- Carries two 12 V batteries behind a petrol engine, and holds a heat shield in front of the left one.
- Datum: centre of the battery pair, on the surface they stand on; x rearward, y to the right, z up.
- Batteries: 6.5 kg each, 181 x 76 x 167 mm, end to end along y; the pair is 364 mm long.
- A hold-down strap takes M6 screws from above at y = ±202.
- Frame posts face each other at y = ±231; a console wall stands at x = 50.
- The shield is a flat plate, lower edge at z = 22, with 6.6 mm holes at y = -175 and -55, z = 35. It must stay clear of the battery, with air rising between them.
- Vibration and wash water.
- 200 a year.

Posts on both sides and a wall behind can hold the shelf on three edges, so a single bent sheet will do. It is S235, 3.04 mm thick, laser-cut, folded once and welded in.

The front lip stands 20 mm above the underside and stiffens the free edge. It clears the batteries by 4.5 mm, which leaves room for the 4 mm inside bend.

Two 50 mm ears rise from the lip to carry the shield, so no separate bracket is needed. Between them the lip ends 5 mm below the shield, and cooling air enters through that gap. The ears' 6 mm holes take clinch studs with flush heads toward the battery. Clinch nuts go into the 8.7 mm holes at y = ±202, since nobody can hold a loose nut under the shelf.

CAD program (CadQuery, mm):

```python
"""Battery shelf. Here z = 0 is its underside, 3.04 below the surface that the batteries stand on; x and y are the brief's."""

import cadquery as cq

T30 = 3.04
BEND = {T30: 4}
SIDES = (-1, 1)
CLINCH = {6: (8.7, 11, 4)}  # clinch nuts: hole, body, height
BACK_X = 1115
FRAME_Y = 256
HOOP = 25.4
BATTERY_X = 1062
BATTERY = (181, 76, 167)
SHELF_LIP = 20
SHELF_HALF, SHELF_FRONT = FRAME_Y - HOOP, -BATTERY[1] / 2 - BEND[T30] - T30 - 0.5  # from the middle of the batteries
SHIELD_Y = -115
SHIELD_R = 8
SHIELD_VENT = 5
SHIELD_EAR = 50
SHIELD_LAP = 26
SHIELD_STUD_PITCH = 120
STRAP_TOE = 27

STRAP_SCREWS = [(0, s * (BATTERY[0] + STRAP_TOE - 6)) for s in SIDES]
SHIELD_UP = SHELF_LIP + SHIELD_VENT
SHIELD_STUDS = [(SHIELD_Y + s * SHIELD_STUD_PITCH / 2, SHIELD_UP + SHIELD_LAP / 2) for s in SIDES]

w, high = SHIELD_EAR / 2, SHIELD_UP + SHIELD_LAP
back = BACK_X - T30 - BATTERY_X
bend = BEND[T30] + T30

# bent sheet: floor and front wall
sheet = (
    cq.Workplane("XZ")
    .moveTo(back, 0)
    .lineTo(SHELF_FRONT + bend, 0)
    .tangentArcPoint((SHELF_FRONT, bend), relative=False)
    .lineTo(SHELF_FRONT, high)
    .lineTo(SHELF_FRONT + T30, high)
    .lineTo(SHELF_FRONT + T30, bend)
    .tangentArcPoint((SHELF_FRONT + bend, T30), relative=False)
    .lineTo(back, T30)
    .close()
    .extrude(SHELF_HALF, both=True)
)

# front view: a low lip with two rounded ears
ears = [(y + dy, z) for y, _ in SHIELD_STUDS for dy, z in ((-w, SHELF_LIP), (-w, high), (w, high), (w, SHELF_LIP))]
front = (
    cq.Workplane("YZ")
    .polyline([(-SHELF_HALF, 0), (-SHELF_HALF, SHELF_LIP), *ears, (SHELF_HALF, SHELF_LIP), (SHELF_HALF, 0)])
    .close()
    .extrude(BATTERY[1], both=True)
    .edges("|X")
    .filter(lambda e: abs(e.Center().y) < SHELF_HALF - 1)
    .fillet(SHIELD_R)
)

# M6 clinch studs, their heads flush toward the battery
studs = cq.Workplane("YZ").pushPoints(SHIELD_STUDS).circle(6 / 2).extrude(BATTERY[1], both=True)

shelf = (
    sheet.intersect(front)
    .cut(studs)
    .faces("<Z")
    .workplane(origin=(0, 0, 0))
    .pushPoints(STRAP_SCREWS)
    .hole(CLINCH[6][0])
)

result = shelf
```
